Two bars, one each side, join the hand grip of a heat press to its lever, a 40 mm square tube. Measure from the axis of the pin that crosses the tube, and from the press's middle plane. Each bar lies against the tube's side, 20 mm from the middle, at 48° to the tube's length; the tube ends within 50 mm along the bar. The 10 mm pin passes through bar and tube. Links turn on the same pin just outside, their inner faces 25.4 mm from the middle. The grip's steel core is 100 mm long, lies 371 mm from the pin and is clamped endwise by an M8 bolt. The operator pulls with up to 200 N across the pair. That makes 4,000 bars a year.

The bar has to pass between tube and link, then spread to the width of the grip. A thickness of 5 mm puts its outer face 25 mm from the middle, which leaves the link 0.4 mm of play. It stays flat for about 67 mm, past the end of the tube, then cranks outward by 30 mm so that its inner face meets the end of the grip core.

The pull bends the bar edgewise, so its 22 mm width does the work: 200 N x 344 mm, shared by two bars of 403 mm³ each, is about 85 MPa where they leave the tube. S355 keeps a good reserve for a hard tug.

The blank is laser cut and bent twice on the brake, with a 10 mm inside radius, twice the thickness. Both holes lie clear of the bends. The pin bore is reamed to 10 mm, the bolt hole is 8.5 mm, and the grip end is rounded. The bar is welded to the tube.

The model, in OpenSCAD:

```openscad
// Lever bar. Cranked flat bar; the origin is the middle of the knee pin's hole.

$fn = 96;

PLATE = 5;
BORE = 10;
M8_CLEAR = 8.5;
TUBE_W = 40;
BAR_W = 22;
BAR_L = 371;
BAR_FOOT = 11;
BAR_CRANK = [71, 121];
BAR_R = 10;
GRIP_L = 100;

foot = [0, -BAR_FOOT];
low = [0, BAR_CRANK[0]];
high = [(GRIP_L - TUBE_W) / 2, BAR_CRANK[1]];
top = [(GRIP_L - TUBE_W) / 2, BAR_L];

lean = atan2(high[0] - low[0], high[1] - low[1]);
bend = (BAR_R + PLATE / 2) * tan(lean / 2);  // from a corner to the end of its arc

// centres of the two bends
low_centre = low + [BAR_R + PLATE / 2, -bend];
high_centre = high + [-BAR_R - PLATE / 2, bend];

function arc(centre, r, start, end, steps = 16) = [
    for (i = [0 : steps])
        let (a = start + (end - start) * i / steps)
            centre + r * [cos(a), sin(a)]
];

// side view of the bar, y to the right and z up
module side() {
    polygon(concat(
        [foot - [PLATE / 2, 0]],
        arc(low_centre, BAR_R + PLATE, 180, 180 - lean),
        arc(high_centre, BAR_R, -lean, 0),
        [top - [PLATE / 2, 0], top + [PLATE / 2, 0]],
        arc(high_centre, BAR_R + PLATE, 0, -lean),
        arc(low_centre, BAR_R, 180 - lean, 180),
        [foot + [PLATE / 2, 0]]
    ));
}

// round along y, centred on a point of the side view
module pin(at, d, h) {
    translate([0, at[0], at[1]])
        rotate([90, 0, 0])
            cylinder(d = d, h = h, center = true);
}

module bar() {
    difference() {
        union() {
            rotate([90, 0, 90])
                linear_extrude(height = BAR_W, center = true)
                    side();
            pin(top, BAR_W, PLATE);
        }
        pin(top, M8_CLEAR, 2 * PLATE);
        pin([0, 0], BORE, 2 * PLATE);
    }
}

bar();
```
